A pool robot's propeller, 78 mm across, needs a throat round it, which must also keep fingers out from above and anchor the ring that locks the robot's cover. Heights are from the tops of four bosses at ±51 by ±22 mm, which take 3.5 mm screws. The propeller spans -1 to 18 mm, and its screw head ends at 20.4. The ring's sleeve has an inner radius of 44.4 mm at its lower end, 18.7 mm up, and narrows to 44 mm higher up. It hooks under two catches, front and rear, through slots that leave 9.2 mm of width and lie 28 to 32.6 mm up; foam pushes the ring upward. Two legs of the cover come down to 3.2 mm at x = ±54. The outlet grille starts 50 mm up. A 12 mm test finger mustn't get through. It runs submerged in chlorinated water, and 10,000 are needed yearly.

One ABS moulding does all three jobs, since throat, guard and flange draw along the same axis; only the undersides of the two catches need slides.

The throat has a radius of 40.5 mm, which leaves the propeller 1.5 mm, and a 2 mm round at its inlet. Outside, the wall clears the ring's sleeve by about half a millimetre. The catches are 9 mm wide and 4 mm high, with their undersides 28 mm up, where the ring hooks on.

The guard starts 25 mm up, 4.6 mm above the screw head. Three hoops on four spokes leave gaps of 9.4 to 10.5 mm and a hole of 11.4 mm in the middle, all under the 12 mm finger. The hoops are only 1.6 mm thick and thin upward, so they take little of the flow. The flange, 114 x 56 x 3 mm, reaches out under the cover's legs and supports them.

The model, in CadQuery:

```python
"""Duct. The tops of the bosses, from which heights are given, lie at z = 198."""

import math
import cadquery as cq

STRONG_WALL = 3
CLEAR = {2.9: 3.2, 3: 3.4, 3.5: 3.9, 4: 4.5, 4.2: 4.6, 6: 6.4}
CORNER_R = 1.6
SLEEVE_R = 44
LUG_Z = 226
LOCK_LUG_W = 9
LOCK_LUG_H = 4
DUCT_Z, DUCT_R, DUCT_FLANGE_L, DUCT_FLANGE_W = 198, 40.5, 114, 56
DUCT_SCREWS = [(i * 51, j * 22) for i in (-1, 1) for j in (-1, 1)]
GUARD_Z, GUARD_HOOPS, GUARD_SPOKES = 223, (6.5, 17.5, 29), 4


def rim(length, width, r):
    """A rectangle with round corners, about the origin."""
    return cq.Sketch().rect(length, width).vertices().fillet(r)


def turned(*outline):
    """The solid that an outline of (radius, z) sweeps about z."""
    return cq.Workplane("XZ").polyline(outline).close().revolve(360, (0, 0), (0, 1))


def make_duct():
    top, outer = LUG_Z + LOCK_LUG_H, SLEEVE_R - 0.2
    base = cq.Workplane("XY", origin=(0, 0, DUCT_Z))

    less = STRONG_WALL * math.tan(math.radians(2))
    flange = base.placeSketch(
        rim(DUCT_FLANGE_L, DUCT_FLANGE_W, 6),
        rim(DUCT_FLANGE_L - 2 * less, DUCT_FLANGE_W - 2 * less, 6 - less).moved(
            cq.Location(cq.Vector(0, 0, STRONG_WALL))
        ),
    ).loft(ruled=True)
    duct = base.circle(outer + 0.4).extrude(top - DUCT_Z, taper=1).union(flange)
    duct = (
        duct.edges()
        .filter(
            lambda e: e.geomType() == "CIRCLE"
            and e.radius() > DUCT_R
            and abs(e.Center().z - DUCT_Z - STRONG_WALL) < 0.01
        )
        .fillet(CORNER_R)
    )

    # bayonet lugs
    lugs = cq.Workplane("XY", origin=(0, 0, LUG_Z + LOCK_LUG_H / 2)).box(
        LOCK_LUG_W, 2 * (outer + 3.2), LOCK_LUG_H
    )
    duct = duct.union(lugs)

    # throat, with a bell mouth
    mid = 2 * math.sqrt(0.5)
    throat = (
        cq.Workplane("XZ")
        .moveTo(0, DUCT_Z)
        .lineTo(DUCT_R + 2, DUCT_Z)
        .threePointArc((DUCT_R + 2 - mid, DUCT_Z + 2 - mid), (DUCT_R, DUCT_Z + 2))
        .lineTo(DUCT_R - 0.25, GUARD_Z)
        .lineTo(DUCT_R, top)
        .lineTo(0, top)
        .close()
        .revolve(360, (0, 0), (0, 1))
    )
    duct = duct.cut(throat)

    # Hoops keep fingers from the propeller while the twist ring is off
    for r in GUARD_HOOPS:
        duct = duct.union(
            turned((r - 0.8, GUARD_Z), (r + 0.8, GUARD_Z), (r + 0.6, top), (r - 0.6, top))
        )
    spoke = (
        cq.Workplane("XY", origin=((GUARD_HOOPS[0] + DUCT_R + 1) / 2, 0, GUARD_Z))
        .rect(DUCT_R + 1 - GUARD_HOOPS[0], 2)
        .extrude(top - GUARD_Z, taper=1.5)
    )
    for i in range(GUARD_SPOKES):
        duct = duct.union(spoke.rotate((0, 0, 0), (0, 0, 1), 45 + i * 360 / GUARD_SPOKES))

    screws = base.pushPoints(DUCT_SCREWS).circle(CLEAR[3.5] / 2).extrude(STRONG_WALL)
    return duct.cut(screws)


result = make_duct()
```
